- Foam balls of 25 mm and 0.8 g fall from a toy robot's head into its base. This part guides them through the torso, past board and wires.
- Datum: table level, centre line; y rearward, z up.
- Above: the head's neck ends at z 134.5, with a way 54 x 39 mm (y -16.5 to 22.5).
- Below: the base's waist has a bore 58.3 x 43.3 mm about the same centre, and its top lies at z 89.6.
- In front: screw heads on the board reach back to y -18.6, above z 92.5.
- At the side: sockets start at x 30.1, above z 94, and solder tags at x 29.1 reach forward to y 21.5, from z 103 to 121. Behind: the battery bay starts at y 25.9, above z 95.
- It is set on the base from above, before the torso's front with the board, the head, and the torso's back with the battery bay are put on. No ledge may catch a ball.
- Quantity: 100,000 a year.

Each joint on the way down has to widen. The bore starts at 54.4 x 39.4 mm, 0.2 mm outside the neck's way all round, and opens by 0.52° to about 55 x 40 mm at the foot. The waist's bore is wider still. That same taper lets the core draw, so the tube is a simple two-plate moulding in ABS.

A wall of 1.3 mm is enough for balls of 0.8 g, and it leaves about 0.4 mm to the nearest screw head. A flange of the same thickness rests on the waist at z 89.6, below the board, where there is room for it.

Under the flange a tapered spigot enters the waist with 0.2 mm free on each side. The top stops 0.2 mm below the neck, so the head holds the chute down and it needs no screws.

The part in FreeCAD (millimetres):

```python
"""Chute. It stands in the base's waist, under the neck."""

import math
import FreeCAD as App
import Part
from FreeCAD import Vector

NECK_END = 134.5
WAIST_Z = 85
PASSAGE, PASSAGE_R = (27, -16.5, 22.5), 4  # half width, front, rear
CHUTE_WALL, WAIST_BORE, WAIST_TOP = 1.3, 2.15, 89.6  # the waist's bore lies so far outside the way


def tan(degrees):
    return math.tan(math.radians(degrees))


def passage(grow, z):
    """The plan of the balls' way, or of what lies round it."""
    half, front, rear = PASSAGE
    radius = PASSAGE_R + grow
    x = half - PASSAGE_R
    y0, y1 = front + PASSAGE_R, rear - PASSAGE_R
    centres = [(x, y0, 270), (x, y1, 0), (-x, y1, 90), (-x, y0, 180)]

    def spot(corner, turn):
        angle = math.radians(corner[2] + turn)
        return Vector(corner[0] + radius * math.cos(angle), corner[1] + radius * math.sin(angle), z)

    edges = []
    for corner, following in zip(centres, centres[1:] + centres[:1]):
        edges.append(Part.Arc(spot(corner, 0), spot(corner, 45), spot(corner, 90)).toShape())
        edges.append(Part.LineSegment(spot(corner, 90), spot(following, 0)).toShape())
    return Part.Wire(edges)


def prism(grow, start, end, draft=0.0):
    """An outline extruded along an axis; with draft it narrows toward the end."""
    first = passage(grow, start)
    if draft:
        return Part.makeLoft([first, passage(grow - abs(end - start) * tan(draft), end)], True, True)
    return Part.Face(first).extrude(Vector(0, 0, end - start))


def chute_body(grow, end):
    """The chute's bore, or what lies round it; it widens downward."""
    return prism(0.2 + grow, NECK_END - 0.2, end, -0.52)


fit = WAIST_BORE - 0.2
chute = chute_body(CHUTE_WALL, WAIST_TOP + 0.5)
chute = chute.fuse(prism(fit + 2.4, WAIST_TOP, WAIST_TOP + CHUTE_WALL))
chute = chute.fuse(prism(fit, WAIST_TOP, WAIST_Z + 1, 4))
chute = chute.cut(chute_body(0, WAIST_Z))

result = chute.removeSplitter()
Part.show(result)
```
